- One pulley serves four shafts in a robot's elbow, forearm and wrist: three servo motors and one cross shaft.
- All shafts are 14 mm with a 5 mm key, whose top is 9 mm from the axis.
- Motors: the shaft ends 30 mm from the motor's face, and a pilot fills the first 3 mm. The belt's middle runs 21.5 mm from the face on two of them and 25.5 mm on the third.
- Cross shaft: the belt's middle runs 16 mm in from its end.
- Belts: HTD 5M, 9 mm wide. One drive has to turn a 42-tooth pulley 1.5 times slower. The other pulley of each belt has a flange on the side that this one leaves open.
- On its motor, the pulley must pass a 50 mm hole.
- Up to 1.3 N m for long, 3.7 N m for 3 s at the largest motor's peak, and 4,900 rpm, reversing.
- 1,200 a year.

The 42-tooth partner at 1.5 to 1 asks for 28 teeth, and the same count serves the other drives. At the peak of 3.7 N m the belt pulls with 3.7 / 0.0223 = 166 N, so aluminium is strong enough and adds little inertia to a small motor.

It is turned from 6061, with the grooves milled and the keyway broached. The toothed face is 11 mm wide for a 9 mm belt. There is one flange, 1.5 mm thick and 48 mm across, which passes the 50 mm hole. The other side stays open, so a 3 mm end mill cuts the grooves from there, down to the flange, and the belt slips on.

A 28 mm hub, 9 mm long, carries an M4 set screw that presses on the key. It puts the belt's middle 16 mm from the hub's end. On the cross shaft the hub is then flush with the shaft's end, and on the motors it stands at least 2.5 mm clear of the pilot.

CAD program (FreeCAD, mm):

```python
"""Pulley. z = 0 is the hub's end, which faces the motor, or lies flush with the cross shaft's end."""

import math
import FreeCAD as App
import Part
from FreeCAD import Vector

LEAD = 0.5
MOTOR_SHAFT, MOTOR_KEY = 14, 5  # all three motors have the same shaft and key
BELT_PITCH = 5
BELT_PLD = 0.572
PULLEY_FACE = 11
PULLEY_TEETH = 28
PULLEY_HUB = 9
PULLEY_RIM = 1.5
PULLEY_L = PULLEY_HUB + PULLEY_RIM + PULLEY_FACE
GROOVE_DEPTH, GROOVE_R, GROOVE_FLARE, GROOVE_TIP = 2.2, 1.6, 6, 0.5  # HTD 5M groove: depth, bottom radius, flank angle, tip radius


def polar(r, angle):
    return Vector(r * math.cos(math.radians(angle)), r * math.sin(math.radians(angle)), 0)


def turned(profile):
    """Revolves corners (r, z) about z."""
    points = [Vector(r, 0, z) for r, z in profile]
    face = Part.Face(Part.makePolygon(points + points[:1]))
    return face.revolve(Vector(0, 0, 0), Vector(0, 0, 1), 360)


def key_top():
    return (MOTOR_SHAFT + MOTOR_KEY - 1) / 2


def pulley_radius(teeth):
    return round(teeth * BELT_PITCH / (2 * math.pi) - BELT_PLD, 2)


def grooved(teeth):
    """The pulley's outline with HTD 5M grooves, the first one on +x."""
    r = pulley_radius(teeth)
    bottom = r - GROOVE_DEPTH + GROOVE_R  # centre of the groove's bottom radius
    off = GROOVE_R + GROOVE_TIP - bottom * math.sin(math.radians(GROOVE_FLARE))
    tip = GROOVE_FLARE + math.degrees(math.asin(off / (r - GROOVE_TIP)))  # angle at which the tip radius meets the outside
    centre = polar(r - GROOVE_TIP, tip)

    # one flank, from the groove's bottom to the outside, and its mirror image
    left = [
        Vector(bottom, 0, 0) + polar(GROOVE_R, GROOVE_FLARE + 90),
        centre + polar(GROOVE_TIP, GROOVE_FLARE - 90),
        centre + polar(GROOVE_TIP, (tip + GROOVE_FLARE - 90) / 2),
        polar(r, tip),
    ]
    right = [Vector(p.x, -p.y, 0) for p in left]

    pitch = 360 / teeth
    groove = [
        Part.Arc(right[3], right[2], right[1]).toShape(),
        Part.LineSegment(right[1], right[0]).toShape(),
        Part.Arc(right[0], Vector(r - GROOVE_DEPTH, 0, 0), left[0]).toShape(),
        Part.LineSegment(left[0], left[1]).toShape(),
        Part.Arc(left[1], left[2], left[3]).toShape(),
        Part.Arc(left[3], polar(r, pitch / 2), polar(r, pitch - tip)).toShape(),
    ]
    edges = [e.rotated(Vector(0, 0, 0), Vector(0, 0, 1), i * pitch) for i in range(teeth) for e in groove]
    return Part.Face(Part.Wire(edges))


inner, hub, teeth = MOTOR_SHAFT / 2, MOTOR_SHAFT, pulley_radius(PULLEY_TEETH)
rim_top = PULLEY_HUB + PULLEY_RIM

# hub and rim
pulley = turned([(0, 0), (hub - LEAD, 0), (hub, LEAD), (hub, PULLEY_HUB), (teeth + 2.3, PULLEY_HUB),
                 (teeth + 2.3, rim_top), (0, rim_top)])

# toothed face
toothed = grooved(PULLEY_TEETH).extrude(Vector(0, 0, PULLEY_FACE))
toothed.translate(Vector(0, 0, rim_top))
pulley = pulley.fuse(toothed).removeSplitter()

# bore with a lead at both ends
bore = turned([(0, 0), (inner + LEAD, 0), (inner, LEAD), (inner, PULLEY_L - LEAD), (inner + LEAD, PULLEY_L), (0, PULLEY_L)])
pulley = pulley.cut(bore)

# M4 thread at its major diameter, through the hub's wall on +x
pulley = pulley.cut(Part.makeCylinder(4 / 2, hub - inner + 2, Vector(inner - 1, 0, PULLEY_HUB / 2), Vector(1, 0, 0)))

# DIN 6885 keyway toward +x for the motor's shaft
pulley = pulley.cut(Part.makeBox(key_top() + 0.3, MOTOR_KEY, PULLEY_L, Vector(0, -MOTOR_KEY / 2, 0)))

result = pulley.removeSplitter()
Part.show(result)
```
